A cabinet door hangs at its left edge on two fixed 3/16 in (4.76 mm) pins. Each pin needs a leaf on the door.
- Door: low-carbon steel sheet, 1.52 mm, still bare when the leaves are fitted. No fastener may show outside.
- Pin axis: 5.8 mm from the door's left edge and 4.0 mm behind its inner face. Nothing may stand out past that edge.
- The door's rim is cut away over 64 mm, centred on each leaf. The cabinet's half of the hinge shares this length, at both ends of the leaf.
- The door swings freely, but a pin must not slip out sideways.
- Load: the door weighs about 2.2 kg, centred 186 mm from the pins, which are 320 mm apart. That pulls or pushes each leaf with 13 N (22 N x 186 / 320).
- Indoor use.
- Quantity: 6,000 a year, two per door.

At 6,000 a year a small progressive die pays, and it can pierce, curl and part the leaf in one strip. I choose DC01, which curls tightly and spot-welds well to the door, with nothing showing outside.

The leaf lies flat on the door and curls back under itself. A 5 mm bore in 1.52 mm sheet puts the axis 2.5 + 1.52 = 4.02 mm behind the face, as asked, without an offset bend. The knuckle also ends 1.8 mm inside the door's edge.

The curl goes three quarters of the way round. The gap that remains is 2.5 mm, too narrow for the pin. Load hardly matters: 13 N bends the curl with less than 5 MPa.

The leaf is powder coated with the door after welding. With 0.07 mm of coat on the bore's wall, the pin still has 0.1 mm of play.

A length of 30 mm leaves 17 mm at each end for the cabinet's half. The flat runs 28 mm from the axis, for the welds, and a 4 mm hole locates it in the welding fixture.

The model, in build123d:

```python
"""Hinge leaf. z = 0 is the door's inner face, with the door above it; the pin's axis runs along Y, which is up on the hung door, at x = 0, 5.8 mm from the door's left edge."""

from build123d import *

GA16 = 1.52
HINGE_PIN = 5
HINGE_L = 30


def patch(x0, y0, x1, y1):
    """Rectangle between two corners."""
    return Face.make_rect(x1 - x0, y1 - y0).moved(Pos((x0 + x1) / 2, (y0 + y1) / 2))


# Its knuckle takes the cabinet's 3/16 in hinge pin
t, r = GA16, HINGE_PIN / 2
with BuildPart() as leaf:
    with BuildSketch(Plane.XZ):
        with Locations((0, -r - t)):
            Circle(r + t)
            Circle(r, mode=Mode.SUBTRACT)
            add(patch(0, 0, r + t, r + t), mode=Mode.SUBTRACT)
        add(patch(0, -t, 28, 0))
    extrude(amount=HINGE_L / 2, both=True)
    with Locations((17, 0)):  # locates it for welding
        Hole(2)

result = leaf.part
```
